- Carries charging current when a robot drives against its dock: 25 A at 24 V, many times a day, with some rubbing.
- Datum: the outer face of the robot's front panel, 3 mm thick. The panel's window is 32 x 26 mm with 4 mm corners, and the dock expects the contact to stand 2 mm proud.
- Behind the panel, touching it, is a plastic insulating block 17 mm thick. Its pocket follows the contact's outline and is 11 mm deep; a 14 mm hole goes through the 6 mm floor.
- The cable ends in an M5 ring, which is screwed on from behind the block. A brass washer, 20 mm across and 1.5 mm thick, lies between the ring and the contact. That connection must not loosen if the plastic creeps.
- The robot can push with 450 N, shared by two contacts.
- 1,000 a year, indoors.

The joint with the cable matters most. If the ring were clamped against plastic, creep would slacken it and it would heat. So a round boss, 13.5 in diameter and 6.2 long, stands through the block's 6 mm floor and 0.2 proud of it. The ring is clamped on brass alone. The washer under it is wider than the 14 mm hole, so it also keeps the contact from coming out forward, with 0.2 of play.

Brass C360 conducts well and mills cleanly from bar; at this number no casting tool is worthwhile. Nickel plating keeps the face from tarnishing.

The head is 30 x 24 with 3.5 corners, 1 mm clear in the window. It is 16 deep: 11 in the pocket, 3 through the panel and 2 proud. Its shoulder rests on about 556 mm² of plastic, so a push of 225 N gives 0.4 MPa.

The M5 thread is 10.5 deep from behind. With the drill's run-out, 9.7 mm of solid brass remains under the face, more than the 2 mm that can wear.

CAD program (FreeCAD, mm):

```python
"""Charge contact. Its boss stands through the block, so that the terminal is clamped on brass alone.
Z points out of the robot; the origin is on the head's shoulder, 14 behind the panel's outer face."""

import FreeCAD as App
import Part
from FreeCAD import Vector

CONTACT_SIZE = (30, 24)
CONTACT_DEPTH = 16
CONTACT_R = 3.5
CONTACT_TAP = 10.5
CONTACT_BOSS = (13.5, 6.2)

width, height = CONTACT_SIZE
block = Part.makeBox(width, height, CONTACT_DEPTH, Vector(-width / 2, -height / 2, 0))
corners = [e for e in block.Edges if e.BoundBox.ZLength > CONTACT_DEPTH / 2]
block = block.makeFillet(CONTACT_R, corners)

back = Vector(0, 0, -CONTACT_BOSS[1])
boss = Part.makeCylinder(CONTACT_BOSS[0] / 2, CONTACT_BOSS[1], back)
contact = block.fuse(boss).removeSplitter()
contact = contact.cut(Part.makeCylinder(5 / 2, CONTACT_TAP, back))
contact = contact.cut(Part.makeCylinder(4.2 / 2, CONTACT_TAP + 2, back))

result = contact
Part.show(result)
```
